- Keeps a trailing wheel in the middle of its fork and passes on the axle bolt's clamping force.
- Sits on an M20 axle bolt, between the fork leg's inner face and the inner ring of a 6204 bearing; these faces are 50 mm apart.
- The bearing's inner ring is 28.6 mm across at its face. Nothing may touch the seal or the outer ring, which turn.
- The bolt is tightened to 150 N m.
- Wet soil and dust.
- Needed: 160 a year.

At 150 N m, an M20 bolt pulls with about 150 / (0.2 x 0.02) = 37.5 kN, all of which passes through this sleeve. The outside is 28 mm, just inside the bearing ring's 28.6 mm, so it clears the turning seal. The bore is 20.5 mm, to slip over the bolt.

With 0.5 mm chamfers, the end faces keep 210 mm², which makes about 180 MPa: fine for S355, but close for mild steel. Both ends are faced on the lathe to 50 mm, because they must be square or the bolt would tilt the bearing ring. It is cut from 28 x 4 mm tube, which saves drilling from solid: the tube's 20 mm bore only has to be opened to 20.5 mm, on the same lathe. It is zinc-plated against wet soil.

The model, in CadQuery:

```python
"""Fork spacer."""

import cadquery as cq

FORK_WIDTH = 210
FORK_WALL = 5
WHEEL_HUB = 100
AXLE_SPACER = (20.5, 28)


def ring(bore, outside, length, edge=0.5):
    return (
        cq.Workplane("XY")
        .circle(outside / 2)
        .circle(bore / 2)
        .extrude(length)
        .edges("%CIRCLE")
        .chamfer(edge)
    )


result = ring(*AXLE_SPACER, (FORK_WIDTH - WHEEL_HUB) / 2 - FORK_WALL)
```
